When a vacuum source gets a new heater, eight wires must be parted and joined again. Design the joint for one wire.

- Two 1.5 mm ends meet on one line, one from each end of the joint. They are molybdenum to tantalum in the heater circuits, and extension alloy to a tantalum ferrule in the thermocouple circuits.
- Heater current: up to 12 A. In the thermocouple circuits the joint must add almost no error.
- Joints sit in pairs 7.9 mm apart, with up to 40 V between them. Keep 2 mm of free space between bodies. Tools can come in only from the side facing away from the partner.
- Length: at most 15 mm.
- Either wire must come out without disturbing the other.
- Ultra-high vacuum, several hundred degrees near the heater; no trapped gas.
- 320 a year, eight per source.

Each wire has to come loose alone, so each gets its own M2 set screw in a common barrel. The barrel is turned from molybdenum, which stands the heat and conducts well. Being short and solid, it keeps both wire ends at nearly the same temperature, so a thermocouple sees hardly any error from the extra metal.

One 1.6 mm bore runs through all 12 mm. It lines up the wires and leaves no closed pocket of gas. The screws stand 3 mm from each end, so each presses near the middle of its wire's share.

Both screws enter from the same side, where tools can reach. The body is 5.5 mm across, which gives the M2 thread 1.95 mm, almost five turns, and leaves 2.4 mm to the partner.

The screw holes end flat, 0.25 mm short of the bore's far wall. A drill point running on would hollow out the very wall that the wire is pressed against to make contact.

The model, in CadQuery:

```python
"""Barrel connector. Takes a lead from below, and a cold lead or a thermocouple's ferrule from above."""

import cadquery as cq

PITCH = {2: 0.4, 2.5: 0.45, 3: 0.5, 4: 0.7}  # metric coarse
PLAY = 0.1
BARREL_D, BARREL_L, BARREL_SCREWS = 5.5, 12, (3, 9)
BARREL_TAP, BARREL_FLOOR = 2.7, 3.3  # the screw holes end flat, short of the bore's far wall, which bears the wire
LEAD_D = 1.5

BARREL_SCREW_PLACES = [(z, 0) for z in BARREL_SCREWS]

bore = LEAD_D + PLAY
barrel = (
    cq.Workplane("XY")
    .circle(BARREL_D / 2)
    .extrude(BARREL_L)
    .faces("<Z or >Z")
    .chamfer(0.3)
    .faces(">Z")
    .workplane()
    .hole(bore)
)

# x runs up the barrel, the normal points inward
screws = cq.Workplane(cq.Plane(origin=(0, BARREL_D / 2, 0), xDir=(0, 0, 1), normal=(0, -1, 0)))
barrel = barrel.cut(screws.pushPoints(BARREL_SCREW_PLACES).circle(2 / 2).extrude(BARREL_TAP))
barrel = barrel.cut(screws.pushPoints(BARREL_SCREW_PLACES).circle((2 - PITCH[2]) / 2).extrude(BARREL_FLOOR))

result = barrel
```
